A drone's battery pack, 85 g, is strapped down on a flat carbon roof plate. Something between the two must stop it sliding and keep it off the screw heads.

The heads are 3.5 mm across and 1.2 mm high. From the craft's centre, with y to the tail, they sit at (±12.5, -22), (±12.5, 22) and (±10.25, 62). The plate has five pairs of openings that should stay open. Their centres follow at 13 mm pitch from y -4.5 to 47.5, and each is a quadrilateral with corners at x 2.5 (3 mm before and behind its centre) and x 7.5 (5.5 mm before and behind), mirrored on the other side.

At full thrust the pack presses with about 5 N. It is used outdoors and changed many times a day. 500 a year.

Grip and a little height are all that is asked, so this is self-adhesive rubber sheet, cut in one stroke of a steel-rule die together with its ten windows.

The sheet is 1.5 mm thick and stands 0.3 mm above the screw heads. The strap presses harder than the flight does: pulled to some 20 N, it bears down with 40 N from its two sides, 45 N with the pack's 5 N. On roughly 940 mm² that is 0.048 MPa, and rubber with a modulus of about 3 MPa gives 1.6%, or 0.02 mm. Even if a quarter of the pad took it all, it would sink by only about 0.1 mm, so the pack stays off the heads.

The width follows from the heads. Their inner edges lie at 12.5 - 1.75 = 10.75 mm from the centre line, and a pad 21.2 mm wide would end at 10.6 mm. The 0.15 mm left on each side would be too little: a die-cut rubber edge can be 0.2 mm out and a sheet stuck on by hand 0.5 mm, so such a pad could ride up on the heads at y 22 and peel there. This one is 19.5 mm wide and ends at 9.75 mm, which leaves 1 mm on each side for those 0.7 mm. It runs from y -13 to 56.5, which stops short of the rear heads and gives the pack a long bed. The windows match the plate's openings, and the corners are rounded to 2.5 mm so that they don't start to peel.

CAD program (build123d, mm):

```python
"""Battery pad."""

import math
from build123d import *

DECK_VENT = [(2.5, -3, 1.1), (7.5, -5.5, 1.1), (7.5, 5.5, 1.1), (2.5, 3, 1.1)]
VENT_FIRST, VENT_PITCH, VENT_COUNT = -4.5, 13, 5
PAD_W, PAD_FRONT, PAD_REAR, PAD_T, PAD_R = 19.5, -13, 56.5, 1.5, 2.5  # the pack lies clear of the screw heads, and the pad ends 1 mm inside them


def outline(points, plane=Plane.XY):
    """A face through corners (x, y, radius): straight sides, joined by arcs."""
    corners = []
    for before, (x, y, radius), after in zip(points[-1:] + points[:-1], points, points[1:] + points[:1]):
        at = Vector(x, y)
        back, on = (Vector(*before[:2]) - at).normalized(), (Vector(*after[:2]) - at).normalized()
        reach = radius / math.tan(math.radians(back.get_angle(on)) / 2)
        corners.append((at + back * reach, -back, at + on * reach))
    edges = [Edge.make_tangent_arc(start, way, end) for start, way, end in corners if (end - start).length > 1e-6]
    for (_, _, end), (start, way, _) in zip(corners, corners[1:] + corners[:1]):
        assert (start - end).dot(way) > 1e-6, f"the radii near {start} overlap"
        edges.append(Edge.make_line(end, start))
    face = Face(Wire(edges))
    return plane * (face if face.normal_at().Z > 0 else -face)


def flipped(points):
    return [(-x, y, r) for x, y, r in reversed(points)]


def whole(half):
    """Both sides of an outline that is symmetric about the centre line."""
    return half + flipped([p for p in half if p[0]])


def both_sides(windows):
    return [w for window in windows for w in (window, flipped(window))]


VENTS = both_sides([[(x, y + VENT_FIRST + k * VENT_PITCH, r) for x, y, r in DECK_VENT] for k in range(VENT_COUNT)])
PAD_PLAN = whole([(PAD_W / 2, PAD_FRONT, PAD_R), (PAD_W / 2, PAD_REAR, PAD_R)])

with BuildPart() as pad:
    extrude(outline(PAD_PLAN), amount=PAD_T)
    extrude([outline(vent) for vent in VENTS], amount=PAD_T, mode=Mode.SUBTRACT)

result = pad.part
```
